At the front of a sliding fibre drawer we need a panel that holds four snap-in modules side by side. Each module wants a window 90 wide and 30 high, with a latch notch 14 high and 1.5 deep at mid-height on both sides.

The panel stands on the drawer's floor between walls 399 apart and 35.6 high. Measured from the floor, mid-width and the panel's front face, M3 screws arrive 8 behind the face: through each wall at heights of 7.8 and 27.8, and up through the floor at x = 0 and ±99. The walls' rims begin 14 behind the face, so stay ahead of them. Someone may bump the open drawer's wall here with 250 N sideways. One per drawer, 4,000 a year, indoors.

Height is the tight dimension: 35.6 less 30 leaves 5.6 mm, too little for a sound strip both above and below a window. I cut the windows through the lower bend, down to the flange on the floor, which becomes the sill. All the rest goes into one 4.4 mm strip on top, backed by a 13 mm flange.

The piece is 1.2 mm DC01, turret-punched, bent and powder coated, and 398.4 mm wide for 0.3 mm a side. Windows at 99 mm pitch leave 9 mm posts, 6 mm at the notches, and put the floor screws behind the posts, clear of the modules.

End tabs 30 mm high take the wall screws and the bump. The strips beside the outer windows are only 5.7 mm wide, 4.2 at the notch and 3.5 at the foot, where the corner is cut back for the bends, so that load is to be tested. All seven threads are drawn collars, as 1.2 mm alone is too short for M3.

CAD program (CadQuery, mm):

```python
"""Bay frame. Four open bays for snap-in modules of 24 LC fibres. The origin is the middle of its face."""

import cadquery as cq

T = 1
COVER_T = 0.8
DRAWER_T = 1.2
BEND_R = 1
DRAWER_BEND = BEND_R + DRAWER_T                     # outside radius
NEST = 0.3                                          # a side, where one bent piece lies in another: two coats of powder, and the brake's scatter
COLLAR_H = {T: 1.1, DRAWER_T: 1.2}                  # by the sheet's thickness
HEIGHT = 43.6
WIDTH = 432
COVER_X = WIDTH / 2
BASE_X = COVER_X - COVER_T - NEST
SLIDE_W = 12.7 + 0.5                                # the drawer's ball slides take a side space of 12.7 to 13.5; coated, this one is 13
SLIDE_X = BASE_X - T
DRAWER_X, DRAWER_Z = SLIDE_X - SLIDE_W, 2.3
DRAWER_TOP, FLOOR = HEIGHT - DRAWER_Z - DRAWER_BEND, DRAWER_Z + DRAWER_T
FRAME_X = DRAWER_X - DRAWER_T - NEST
FRAME_D = 13
FRAME_H = DRAWER_TOP - FLOOR
BAYS, BAY_PITCH, BAY_W, BAY_H, BAY_R = 4, 99, 90, 30, 1
BAY_Z, SILL_Y = DRAWER_T + (BAY_H - FRAME_H) / 2, DRAWER_BEND + BAY_R   # the bays run through the lower bend, down to the sill
LATCH_NOTCH = (1.5, 14)
TAB_H, TAB_SCREWS, FRAME_SCREW_Y = 30, (-10, 10), 8         # end tabs
SILL_SCREWS = (-BAY_PITCH, 0, BAY_PITCH)            # from below, behind the posts and clear of the modules
SIDES = (-1, 1)


def channel(width, length, t=T, r=BEND_R):
    """A bent channel along Z, with its web at y = 0 and its flanges toward the back."""
    outer = (
        cq.Workplane("XY")
        .box(width, FRAME_D, length, centered=(True, False, True))
        .edges("|Z and <Y").fillet(r + t)
    )
    inner = (
        cq.Workplane("XY", origin=(0, t, 0))
        .box(width - 2 * t, FRAME_D, length, centered=(True, False, True))
        .edges("|Z and <Y").fillet(r)
    )
    return outer.cut(inner)


def collars(body, origin, normal, places, d, t):
    """Tapped collars; each place is on the sheet's far face, and the collar stands behind it."""
    sheet = cq.Workplane(cq.Plane(origin, (0, 1, 0), normal)).pushPoints(places)
    depth = t + COLLAR_H[t]
    body = body.union(sheet.circle((d + t) / 2).extrude(-depth))
    return body.cut(sheet.circle(d / 2).extrude(-depth))


BAY_XS = [(k - (BAYS - 1) / 2) * BAY_PITCH for k in range(BAYS)]

t = DRAWER_T
frame = channel(FRAME_H, 2 * (FRAME_X - DRAWER_BEND), t).rotate((0, 0, 0), (0, 1, 0), 90)
frame = frame.union(channel(2 * FRAME_X, TAB_H, t))

bays = (
    cq.Workplane("XZ")
    .pushPoints([(x, BAY_Z + BAY_H / 2 - FRAME_H / 2) for x in BAY_XS])
    .rect(BAY_W, FRAME_H)
    .extrude(-DRAWER_BEND)
    .edges("|Y").fillet(BAY_R)
)
notches = (
    cq.Workplane("XZ")
    .pushPoints([(x, BAY_Z) for x in BAY_XS])
    .rect(BAY_W + 2 * LATCH_NOTCH[0], LATCH_NOTCH[1])
    .extrude(-DRAWER_BEND)
)
sills = (
    cq.Workplane("XY", origin=(0, 0, -FRAME_H / 2))
    .pushPoints([(x, 0) for x in BAY_XS])
    .rect(BAY_W, 2 * SILL_Y)
    .extrude(t)
    .edges("|Z").fillet(BAY_R)
)
frame = frame.cut(bays).cut(notches).cut(sills)

for s in SIDES:
    frame = collars(frame, (s * FRAME_X, 0, 0), (s, 0, 0), [(FRAME_SCREW_Y, z) for z in TAB_SCREWS], 3, t)
frame = collars(frame, (0, 0, -FRAME_H / 2), (0, 0, -1), [(FRAME_SCREW_Y, x) for x in SILL_SCREWS], 3, t)

result = frame
```
